Where the lead leaves a small outdoor servo, something soft must grip it, keep dust out and stop it from kinking. The lead is flat: five cores of 0.85 mm side by side. It passes through a notch in a 1 mm plastic wall, whose outer face is the datum. The notch is 5.5 mm wide at its foot and 5.14 mm at its top, and once the cover is on it is 2.3 mm high. The part goes in from the notch's open side, already on the lead. Owners tug the lead now and then. Outside the wall there is 8 mm of room, and inside it 5 mm. 100,000 are wanted each year.

Closing the cover can do the squeezing, so the part needs no clamp round it, only soft material in the right place: TPE, injection moulded, with a slide for the lead's slot.

The neck is 5.6 x 2.8 mm in a notch 2.3 mm high, so it is squeezed by about a fifth. The slot, 4.3 x 1.0 mm, lets the flat lead through during assembly. The squeeze would close it to about half a millimetre, so it bears on the 0.85 mm cores.

That keeps dust out, but by itself it does not hold the lead against a tug. The 1.8 mm of TPE above and below the cores is pressed to 1.45 mm, or by 19%. At a modulus of about 4 MPa that gives 0.8 MPa on 4.25 x 0.85 mm, about 3 N a side, and with a friction of 0.5 on both sides some 3 N of hold. A hand easily pulls 20 N, and with the neck alone the lead would slide through to its joints inside. So a nylon cable tie is drawn tight round the lead, against the inner flange, before the boot goes into the notch.

The inner flange leaves 3.9 of the 5 mm inside the wall, and the head of a common 2.5 mm tie is about 4.5 mm wide. This tie is therefore 1.8 mm wide, with a head of at most 3.8 mm, which is turned away from the cover. Drawn to 20 N, it presses on the cores with 2 x 3.14 x 20 N, or 126 N in all. If the nylon relaxes by half, a friction of 0.4 still holds 25 N. The tie gathers the cores into a bundle of about 2.3 mm and is itself some 4 mm across, so it can't follow them through a notch 2.3 mm high.

A flange of 6.2 x 3.8 mm and 1.1 mm thick stands on each side of the wall. The flanges cover the notch all round and keep the boot in the wall in either direction; with the tie behind it, the inner one takes the tug. The groove between them is 0.85 mm for a 1 mm wall, so they press on both faces. Outside, a nose 3.9 mm long tapers to 5.5 x 2.7 mm, which spreads the lead's bend. In all it stands 5 mm out.

The model, in CadQuery:

```python
"""Cable boot. Along X; the origin lies on the case's outer wall."""

import cadquery as cq

EDGE_R, ROOT_R = 0.2, 0.35  # rim of the outer flange, and tip of the nose
BOOT_FLANGE = (6.2, 3.8)
BOOT_FLANGE_T = 1.1  # the tie on the lead bears on the inner flange
BOOT_ROOT, BOOT_TIP, BOOT_NOSE_L = (5.7, 3.3), (5.5, 2.7), 3.9
BOOT_NECK, BOOT_SLOT, BOOT_GROOVE = (5.6, 2.8), (4.3, 1.0), 0.85  # the groove grips the wall


def rounded_rect(size, radius):
    return cq.Sketch().rect(*size).vertices().fillet(radius).reset()


outer_flange = (
    cq.Workplane("YZ", origin=(-BOOT_FLANGE_T, 0, 0))
    .placeSketch(rounded_rect(BOOT_FLANGE, 0.5))
    .extrude(BOOT_FLANGE_T)
    .faces("<X")
    .edges()
    .fillet(EDGE_R)
)
inner_flange = (
    cq.Workplane("YZ", origin=(BOOT_GROOVE, 0, 0))
    .placeSketch(rounded_rect(BOOT_FLANGE, 0.5))
    .extrude(BOOT_FLANGE_T)
)
neck = cq.Workplane("YZ").rect(*BOOT_NECK).extrude(BOOT_GROOVE)
nose = (
    cq.Workplane("YZ", origin=(-BOOT_FLANGE_T - BOOT_NOSE_L, 0, 0))
    .placeSketch(
        rounded_rect(BOOT_TIP, 0.5),
        rounded_rect(BOOT_ROOT, 0.5).moved(cq.Location(cq.Vector(0, 0, BOOT_NOSE_L))),
    )
    .loft(ruled=True)
    .faces("<X")
    .edges()
    .fillet(ROOT_R)
)
slot = (
    cq.Workplane("YZ")
    .placeSketch(rounded_rect(BOOT_SLOT, 0.3))
    .extrude(2 * BOOT_NOSE_L, both=True)
)

result = outer_flange.union(neck).union(inner_flange).union(nose).cut(slot)
```
